Four sprung suction cup holders have to hang from a lift's end plate, and this part carries them.

Datum is the centre of the end plate's underside. The end plate measures 56 mm left to right and 19 mm front to rear, and has M4 threads 23 mm to the left and right. The holders have M6 shanks, with a 10 mm hexagon above and a thin nut of 10 mm across flats below. They stand at the corners of a 40 mm square about the datum, so that the cups meet the workpiece's rim round its bore.

Stay within 70 x 70 mm. The part rides on the moving head, so every gram counts. If the head comes down on an obstacle, the lift presses with 241 N through the four holders. Yearly need: 60.

Six holes in a flat plate: this is a laser-cut part. 5052-H32 sheet, 3 mm thick, keeps it under 30 g, and anodising protects the surface.

The worst load puts 60 N on each holder. The holders stand 20 mm from the middle and the end plate reaches 9.5 mm, so two of them bend the sheet over a 10.5 mm lever: 120 x 10.5 = 1.3 N m. Across the 60 mm width that gives about 14 MPa, far below the yield of this alloy.

The outline is 60 x 56 mm. The longer side runs left to right, where the M4 holes lie 23 mm out; it leaves nearly 5 mm of metal beyond them, as much as the cup holes have toward front and rear. The M6 holes are 6.6 mm, and there the hexagons and nuts clear the end plate.

CAD program (CadQuery, mm):

```python
"""Cup plate. Its underside is z = 0; the datum is the middle of its upper face, at z = CUP_PLATE_T."""

import cadquery as cq

SIDES = (-1, 1)
CLEARANCE = {3: 3.4, 4: 4.5, 5: 5.5, 6: 6.6, 8: 9, 10: 10.5}
TIE_SCREW_X = 23
CUP_PLATE, CUP_PLATE_T, CUP_PITCH = 56, 3.04, 40

CUPS = [(i * CUP_PITCH / 2, j * CUP_PITCH / 2) for i in SIDES for j in SIDES]

result = (
    cq.Workplane("XY")
    .box(CUP_PLATE + 4, CUP_PLATE, CUP_PLATE_T, centered=(True, True, False))
    .edges("|Z")
    .fillet(3)
    .cut(cq.Workplane("XY").pushPoints(CUPS).circle(CLEARANCE[6] / 2).extrude(CUP_PLATE_T))
    .cut(
        cq.Workplane("XY")
        .pushPoints([(side * TIE_SCREW_X, 0) for side in SIDES])
        .circle(CLEARANCE[4] / 2)
        .extrude(CUP_PLATE_T)
    )
)
```
